Behind a window in our sampler's front lies a moulded ABS well that catches drips from the syringe. Its floor is lower than the window's sill, but the well is open toward the front wall, so liquid could run out there. We need the piece that closes this gap.

Datum is the middle of the sill. The window is 75 mm wide with 10 mm corner radii. The well's rim is 81 mm wide outside, with 13 mm corner radii; it ends 7 mm below the sill and its wall is 2 mm thick. Between rim and front wall there are 3 mm. A strip of 3 mm foam, squeezed by a third, must fit in there too. The piece must not show in the window. Liquids are saline and isopropanol, without pressure. It is black inside. 400 a year.

The foam needs 2 mm of the gap, which leaves 1 mm. At that thickness a flat piece cut by laser from black ABS sheet is enough, and being the same plastic as the well it can be cemented on without screws.

Its outer edge follows the rim: 81 mm wide, with 13 mm corners. Its upper edge lies 0.5 mm below the sill, out of sight. The well's floor is 5 mm below the sill, so the lip dams 4.5 mm of liquid.

At both ends the strip turns up and follows the window's corners to 5 mm above the sill. Without these horns, liquid would get round the ends of the dam. They are still 3.7 mm wide at their tops, enough to cover the 2 mm wall of the rim. The flat front face also gives the foam an even seat.

The model, in CadQuery:

```python
"""Liner lip. The origin is the window's middle, 132.5 mm above the sill; y is up, and z = 0 lies on the well's rim."""

import cadquery as cq

WINDOW_W = 75
WINDOW_H = 265
WINDOW_R = 10
LINER_T = 2
LINER_LAP = 1
LINER_SUMP = 4
LIP_T, LIP_DROP, LIP_HORN = 1, 0.5, 5  # the lip closes the sump just under the sill
LINER_W, LINER_H, LINER_R = WINDOW_W + 2 * (LINER_LAP + LINER_T), WINDOW_H + 2 * (LINER_LAP + LINER_T) + LINER_SUMP, WINDOW_R + LINER_LAP + LINER_T


def lip_blank(thickness):
    """It covers the foot of the liner's rim, up to the window's sill and round its corners."""
    liner = (
        cq.Workplane("XY", origin=(0, -LINER_SUMP / 2, 0))
        .rect(LINER_W, LINER_H)
        .extrude(thickness)
        .edges("|Z")
        .fillet(LINER_R)
    )
    window = (
        cq.Workplane("XY")
        .rect(WINDOW_W + 2 * LIP_DROP, WINDOW_H + 2 * LIP_DROP)
        .extrude(thickness)
        .edges("|Z")
        .fillet(WINDOW_R + LIP_DROP)
    )
    above = cq.Workplane("XY", origin=(0, LIP_HORN - WINDOW_H / 2, 0)).box(
        LINER_W, LINER_H, thickness, centered=(True, False, False)
    )
    return liner.cut(window).cut(above)


result = lip_blank(LIP_T)
```
